At the front of a small pump's rotor, a cap ties together the free ends of three pins and keeps the rollers on them. Measured from the rotor's axis, the pins stand on a 6.825 radius, 120 degrees apart, and end in shoulders 3.3 across with PA6 studs of 2.2 that are melted over once the cap is on. The rollers end 0.2 short of the shoulders. A fixed wall lies 1.4 ahead of the shoulders and narrows to a radius of about 11 there, and a 2.3 mm motor shaft passes through the middle. The rotor makes up to 205 turns a minute; 20,000 are needed a year.

A disc 1.2 mm thick leaves 0.2 mm to the wall ahead, and at 20 mm across it covers the rollers' hubs while staying clear of the narrowing wall. A 0.4 mm chamfer on the front edge adds room there.

The three holes are 2.4 mm, an easy fit on the 2.2 mm studs, and smaller than the shoulders, so the cap seats square on these. Countersinks open to 3.8 mm at the front. The melted stud fills them and ends flush, because a raised head would rub on the wall.

The material is PA6, the same as the studs, so both take the staking heat alike. It is a plain two-part moulding, with holes and countersinks formed by one side of the tool. The middle hole is 4.8 mm, which leaves 1.25 mm round the shaft.

The part in FreeCAD (millimetres):

```python
"""Carrier cap."""

import FreeCAD as App
import Part
from FreeCAD import Vector

SHAFT_D = 2.3
RACE_R = 14
GAP = 1.5  # from roller to race, the wall on which the rollers squeeze the pump's tube; 1.58 to 1.65 under the tube's push of 45 N, against 2 for the tube's two walls
TRACK_R = RACE_R - GAP
ROLLER_D = TRACK_R - SHAFT_D / 2  # at the tube; the tread has draft, and the roller leans by as much to lie flat on the shaft
ORBIT_R = (SHAFT_D + ROLLER_D) / 2
DISC_D = 20
HUB_BORE = 4.8
CAP_T = 1.2
STUD_HOLE = 2.4
STAKE_D = 3.8
ROLLER_CHAMFER = 0.4

cap = Part.makeCylinder(DISC_D / 2, CAP_T)
cap = cap.makeChamfer(ROLLER_CHAMFER, [e for e in cap.Edges if e.CenterOfMass.z > CAP_T - 0.01])
cap = cap.cut(Part.makeCylinder(HUB_BORE / 2, CAP_T))

# for the staked studs
sink = (STAKE_D - STUD_HOLE) / 2  # 90 degree countersink
hole = Part.makeCylinder(STUD_HOLE / 2, CAP_T, Vector(ORBIT_R, 0, 0))
hole = hole.fuse(Part.makeCone(STUD_HOLE / 2, STAKE_D / 2, sink, Vector(ORBIT_R, 0, CAP_T - sink)))
for i in range(3):
    cap = cap.cut(hole.rotated(Vector(0, 0, 0), Vector(0, 0, 1), i * 120))

result = cap.removeSplitter()
Part.show(result)
```
